- One of two uprights that hold up the front ends of the top rails in the stand of a wafer dryer.
- Heights start at the top of the lower rail, on which it stands. The top rail's underside is at 288 mm. Both rails are 40 mm wide.
- A 40 mm square cross rail butts against its inner face between 182 and 222 mm.
- Corner brackets 38 mm wide hold these joints, each by two M8 screws: on the rear face at 22, 56, 232 and 266 mm, on the inner face at 126 and 160 mm.
- Load: the machine may weigh 80 kg. If it rocks on two corners, one upright takes 80 × 9.81 / 2 = 390 N.
- It stands indoors, where water may drip on it.
- 300 a year.

The post has to fill 288 mm between two rails and take six M8 screws on two faces. A slotted 6063-T6 extrusion does this with one machining operation: it is sawn square to 288 mm and then anodised.

- **Section:** 40 × 40 mm, flush with the rails and 1 mm wider than the 38 mm brackets on each side.
- **Slots:** 8.2 mm wide on all four faces, between lips 4.3 mm thick. Nuts slide in from the end and stand at any height, so none of the six screw positions needs drilling.
- **Strength:** the section has about 750 mm² of metal. 390 N / 750 mm² gives 0.5 MPa, so the slots and brackets set its size, not the load.
- **Ends:** plain saw cuts. The rails bear on them directly, and the brackets only hold the corners.

CAD program (OpenSCAD, mm):

```openscad
// Post.

$fn = 96;

PROFILE = 40;
SLOT_W = 8.2;
SLOT_LIP = 4.3;
SLOT_INSIDE = 20;
SLOT_DEPTH = 12.2;
CORE_D = 8.5;
LOW_Z = 252;
DECK_Z = 580;
eps = 0.01;

// The slot in the +y face: a narrow mouth and a wider chamber with 45 degree flanks.
module slot() {
    face = PROFILE / 2;
    lip_r = 0.8;
    r = 1;
    t = r * tan(22.5);  // from a flank's corner to where its fillet starts

    translate([-SLOT_W / 2, face - SLOT_LIP - eps])
        square([SLOT_W, SLOT_LIP + 2 * eps]);
    hull()
        for (side = [-1, 1]) {
            translate([side * (SLOT_INSIDE / 2 - lip_r), face - SLOT_LIP - lip_r])
                circle(lip_r);
            translate([side * (SLOT_INSIDE / 2 - r), face - 7 + t])
                circle(r);
            translate([side * (4.8 - t), face - SLOT_DEPTH + r])
                circle(r);
        }
}

module profile(length) {
    linear_extrude(length)
        difference() {
            offset(r = 3)
                square(PROFILE - 2 * 3, center = true);
            circle(d = CORE_D);
            for (a = [0 : 90 : 270])
                rotate(a)
                    slot();
            for (x = [-15, 15], y = [-15, 15])
                translate([x, y])
                    circle(3);
        }
}

module make_post() {
    profile(DECK_Z - PROFILE - LOW_Z);
}

make_post();
```
